One end of a controller housing needs a cap with openings for four cable sockets. Datum is the cap's seating plane; depths are from the housing's front surface.

The housing is 66 mm wide and 23.5 mm deep, with 6 mm front corners. The sockets are 12.6 mm wide and 13 mm high, at x = ±7.25 and ±21.75. They stand on a circuit board at a depth of 17.5 mm, and their mouths lie 7.7 mm outside the datum. The board is 1.6 mm thick and projects 5.4 mm into the cap; solder tails reach to 19.7 mm deep.

The floor's inner face is at 22 mm. Two 2.5 mm pegs rise from it to the board's underside, at x = ±12.4, 3.6 mm inside the datum. Use them to hold the cap, which goes on before the floor and must not pull off with a plug. Make 150,000 a year.

No screws are needed if the cap is trapped. A tongue, 37.6 mm wide and 1.55 mm thick, reaches 7 mm into the housing between board and floor, with two 2.7 mm holes that drop over the pegs. The pegs are 2.9 mm tall and the board stops them at the top, so the tongue cannot lift off once the floor is on.

The cap itself is an ABS box, 65.6 mm wide and 7.7 mm deep, with 1.5 mm walls, so its outer face is level with the socket mouths. Its front corners follow the housing, its back corners are rounded to 3 mm where the housing's are square, and the outer edge is rounded to 1.2 mm.

The windows are 0.15 mm larger than the sockets on each side, which leaves 1.6 mm bars between them. A thicker root ties the tongue to the end wall and stays below the solder tails. The box needs two mould halves; a slide forms the peg holes.

The part in FreeCAD (millimetres):

```python
"""Sensor cap."""

import math

import FreeCAD as App
import Part
from FreeCAD import Vector

DRAFT = 1
CASE_W = 66
CASE_L = 95
CASE_R = 6
FLOOR_Z, FLOOR_T, CAP_L = -22, 1.5, 7.7
PORT_PITCH = 14.5
MAIN_BOARD, MAIN_Z = (61, 106, 1.6), -19.1
CAP_PEGS, CAP_PEG_D = [(-12.4, 44), (12.4, 44)], 2.5
JACK_W = 12.6
JACK_H = 13
Y = Vector(0, 1, 0)


def drafted(x0, x1, y0, y1, z0, z1, angle=DRAFT, radii=None):
    """The profile, true to size at z0, drawn to z1 with draft."""
    d = abs(z1 - z0) * math.tan(math.radians(angle))
    end_radii = [r - d for r in radii] if radii else None
    start = oblong(x0, x1, y0, y1, z0, radii)
    end = oblong(x0 + d, x1 - d, y0 + d, y1 - d, z1, end_radii)
    return Part.makeLoft([start, end], True, True)


def oblong(x0, x1, y0, y1, z, radii=None):
    """A rectangular wire at height z; radii are those of the low-y and high-y corners."""
    if not radii:
        return Part.makePolygon([
            Vector(x0, y0, z), Vector(x1, y0, z),
            Vector(x1, y1, z), Vector(x0, y1, z), Vector(x0, y0, z),
        ])
    a, b = radii
    up = Vector(0, 0, 1)
    return Part.Wire([
        Part.makeLine(Vector(x0 + a, y0, z), Vector(x1 - a, y0, z)),
        Part.makeCircle(a, Vector(x1 - a, y0 + a, z), up, 270, 360),
        Part.makeLine(Vector(x1, y0 + a, z), Vector(x1, y1 - b, z)),
        Part.makeCircle(b, Vector(x1 - b, y1 - b, z), up, 0, 90),
        Part.makeLine(Vector(x1 - b, y1, z), Vector(x0 + b, y1, z)),
        Part.makeCircle(b, Vector(x0 + b, y1 - b, z), up, 90, 180),
        Part.makeLine(Vector(x0, y1 - b, z), Vector(x0, y0 + a, z)),
        Part.makeCircle(a, Vector(x0 + a, y0 + a, z), up, 180, 270),
    ])


PORTS = [(n - 1.5) * PORT_PITCH for n in range(4)]
BOARD_TOP = MAIN_Z + MAIN_BOARD[2]
CAP_FOOT = CASE_L / 2 + 0.1


def cap_body(inset):
    """An end cap opens toward -z; its y points to the controller's back."""
    body = drafted(inset + 0.2 - CASE_W / 2, CASE_W / 2 - 0.2 - inset,
                   inset + 0.2, FLOOR_T - FLOOR_Z - 0.1 - inset,
                   0, CAP_L - inset, radii=(CASE_R - inset, CASE_R / 2 - inset))
    if not inset:
        top = [e for e in body.Edges if e.CenterOfMass.z > CAP_L - 0.01]
        body = body.makeFillet(1.2, top)
    return body


def cap_peg_cores():
    return [Part.makeCylinder(CAP_PEG_D / 2 + 0.1, CASE_W, Vector(x, -BOARD_TOP, y - CAP_FOOT), Y) for x, y in CAP_PEGS]


sockets = [(JACK_W, JACK_H)] * 4

cap = cap_body(0).cut(cap_body(FLOOR_T))
cap = cap.fuse(drafted(-19, 19, -FLOOR_Z - FLOOR_T - 0.3, -FLOOR_Z + 0.1, CAP_L - FLOOR_T, 0)).removeSplitter()
cap = cap.fuse(drafted(-18.8, 18.8, -FLOOR_Z - FLOOR_T - 0.1, -FLOOR_Z - 0.05, 0, -7)).removeSplitter()
for core in cap_peg_cores():
    cap = cap.cut(core)
for x, (width, height) in zip(PORTS, sockets):
    cap = cap.cut(drafted(x - width / 2 - 0.15, x + width / 2 + 0.15,
                          -BOARD_TOP - height - 0.15, 0.15 - BOARD_TOP,
                          CAP_L - FLOOR_T, CAP_L, -DRAFT))

result = cap.removeSplitter()
Part.show(result)
```
